A rubber band seals the open seam of a turning robot joint. Something has to bridge the seam beneath the band, or it would sink on to the screws inside.

Measured from the joint's axis and from the flange face on one side of the seam:
1. The seam is 5 mm wide, between that flange and a housing end, both 116 mm across.
2. Ten screws stand in it; their washers reach out to radius 54.
3. The band's bore is 110.3 mm when free, and its inner face is 3.8 mm wide. Its sealing lips start at radius 57.1 and must stay free.
4. Flange and housing turn against each other at up to 180°/s, two full turns end to end.
5. The part goes on just before the band, when the joint is already closed, and comes off for service.

Quantity: 9,000 a year.

The ring rubs wherever it touches a turning face, and nobody will grease it, so I choose PTFE.

It cannot be slipped over closed ends of 116 mm, so it is a strip bent round, with a split of 1°, about 1 mm. At 1.2 mm thick, even opening it out straight strains it only 0.6 / 54.8 = 1.1%.

With the split open, the inside radius is 54.2 mm, 0.2 clear of the washers, and the outside is 55.4, 0.25 mm more than the free band's. The band pulls the split shut, which takes 0.96 / 2π = 0.15 mm off both radii. The ring then clears the washers by only 0.05 mm, and the band stays stretched by 0.10 mm in radius and holds the ring shut. The band's lips, from 57.1 outward, stay clear.

The width is 4.6 mm in the 5 mm seam. That leaves 0.4 mm of play, so the ring is never pinched, and still carries the whole 3.8 mm of the band. The strip is slit from sheet, cut to 343.4 mm (0.3 mm less, and the closed ring would touch the washers) and rolled; no mould is needed.

CAD program (CadQuery, mm):

```python
"""Large slide ring."""

import cadquery as cq

SLIDE_T = 1.2
SLIDE_SPLIT = 1


class Module:
    """One size of joint. Its origin is where the port's axis (+x) meets the joint's (z); the lid is at +z, the output at -z."""

    def __init__(m, gap, ring_d, screw):
        m.slide_r, m.slide_w = ring_d / 2 + screw + 0.2, gap - 0.4  # the slide ring lies round the coupling screws' washers


LARGE = Module(gap=5, ring_d=100, screw=4)


def make_slide_ring(m):
    """A split PTFE strip that closes the spanner gap."""
    return (
        cq.Workplane("XZ")
        .moveTo(m.slide_r, 0)
        .rect(SLIDE_T, m.slide_w, centered=False)
        .revolve(360 - SLIDE_SPLIT, (0, 0, 0), (0, 1, 0))
    )


result = make_slide_ring(LARGE)
```
